Design the blade and hub that turn air pressure into torque in a small swivel drive. They sit on a 14 mm steel shaft that has six flats, 12.5 mm across and 7 mm long, at the middle of the chamber. The shaft is of stainless steel 303 and hollow: its bore is 10 mm under most of the flats' length and 7.6 mm under the rest. The chamber is 41 mm in bore and 12 mm wide. At 8 bar the part must pass 1.66 N m to the shaft, in both directions, and swing 136 degrees each side of the bottom. A fixed divider at the top reaches 5.6 mm to each side at a radius of 16 mm, and its rubber lips run on the hub, which must be 17 mm across and free of seams there. A two-lipped rubber seal, moulded on later, fills the last 1.5 mm to the walls at the blade's edges and 0.4 mm at the hub's ends. Output is 1,500 units a year, for use at up to 60 °C.

The blade is a short cantilever. At 8 bar, the part beyond radius 9.6 mm carries 0.8 × 12 × 10.9 = 105 N, with a lever of 5.45 mm. A section 4.2 mm thick and 9 mm wide then sees about 22 MPa, which suits glass-filled polyamide 6. Below that radius the blade widens to 6.4 mm into the hub.

I mould it directly onto the shaft. The plastic fills the flats, so the torque passes by shape and there is nothing to key or glue. The hub's wall is only 1.5 mm over the round shaft. The shaft's own wall is only 1.25 mm between flat and bore. At a moulding pressure of 50 MPa it would see about 50 × 6.25 / 1.25 = 250 MPa, roughly the yield point of annealed 303, so a close-fitting steel pin must fill the 10 mm bore during moulding.

The shaft stands along the mould's pull, with 0.5 degrees of draft on blade and hub. The mould parts at the hub's end, so the divider's lips run on an unbroken skin. The hub is 11.2 mm long, and grooves round the blade and at the hub's ends key the rubber seal.

The model, in CadQuery:

```python
"""Vane. The divider's lips run on the hub's moulded skin, which has no seam."""

from math import radians, sqrt, tan
import cadquery as cq

CHAMBER_D = 41
CHAMBER_W = 12
HUB_D = 17
JOURNAL_D = 14
LIP_X, LIP_ROOT_W, LIP_ROOT, BLADE_GAP = 1.7, 1.4, 2.3, 1.5
LIP_OUTER = sqrt(CHAMBER_D ** 2 / 4 - LIP_X ** 2)  # where the lips meet the bore
SKIRT_FOOT = 0.4
SKIRT_KEY = [(15.4, -0.7), (16, -SKIRT_FOOT)]
BLADE_T, BLADE_W, BLADE_TIP, HUB_W = 4.2, CHAMBER_W - 2 * BLADE_GAP, LIP_OUTER - BLADE_GAP, CHAMBER_W - 2 * SKIRT_FOOT
GUSSET, DRAFT = [(BLADE_T / 2, -9.6), (3.2, -7.4)], 0.5
FLATS, FLATS_AF, FLATS_L = 6, 12.5, 7  # the vane's grip


def turned(profile):
    """Revolves what lies between a profile of (diameter, z) corners and the z axis."""
    points = [(0, profile[0][1]), *((d / 2, z) for d, z in profile), (0, profile[-1][1])]
    return cq.Workplane("XZ").polyline(points).close().revolve(360, (0, 0), (0, 1))


def mirrored(half):
    return half + [(-x, y) for x, y in reversed(half)]


def shaft_in_vane():
    """The stretch of the shaft that the vane is moulded on."""
    flats = (
        cq.Workplane("XY")
        .polarArray(FLATS_AF / 2 + 1, 0, 360, FLATS)
        .box(2, JOURNAL_D, FLATS_L, combine=False)
    )
    return cq.Workplane("XY").circle(JOURNAL_D / 2).extrude(CHAMBER_W / 2, both=True).cut(flats)


def on_hub(z):
    """The hub's diameter at z, with its draft."""
    return HUB_D - 2 * z * tan(radians(DRAFT)), z


HUB = [on_hub(-HUB_W / 2), on_hub(HUB_W / 2)]


def lip_groove():
    """The groove for the lips' root, round the blade and into the hub's ends."""
    side, floor = CHAMBER_W / 2, CHAMBER_W / 2 - LIP_ROOT
    return (
        cq.Workplane("YZ")
        .polyline([
            (0, side), (-LIP_OUTER, side), (-LIP_OUTER, -side), (0, -side),
            (0, -floor), (LIP_ROOT - LIP_OUTER, -floor), (LIP_ROOT - LIP_OUTER, floor), (0, floor),
        ])
        .close()
        .extrude(LIP_ROOT_W / 2, both=True)
    )


piece = (
    cq.Workplane("XY", origin=(0, 0, -BLADE_W / 2))
    .polyline(mirrored([(BLADE_T / 2, -BLADE_TIP), *GUSSET]))
    .close()
    .extrude(BLADE_W, taper=DRAFT)
    .union(turned(HUB))
    .cut(lip_groove())
)
for way in (-1, 1):
    piece = piece.cut(turned([(d, way * (CHAMBER_W / 2 + z)) for d, z in SKIRT_KEY]))

result = piece.cut(shaft_in_vane())
```
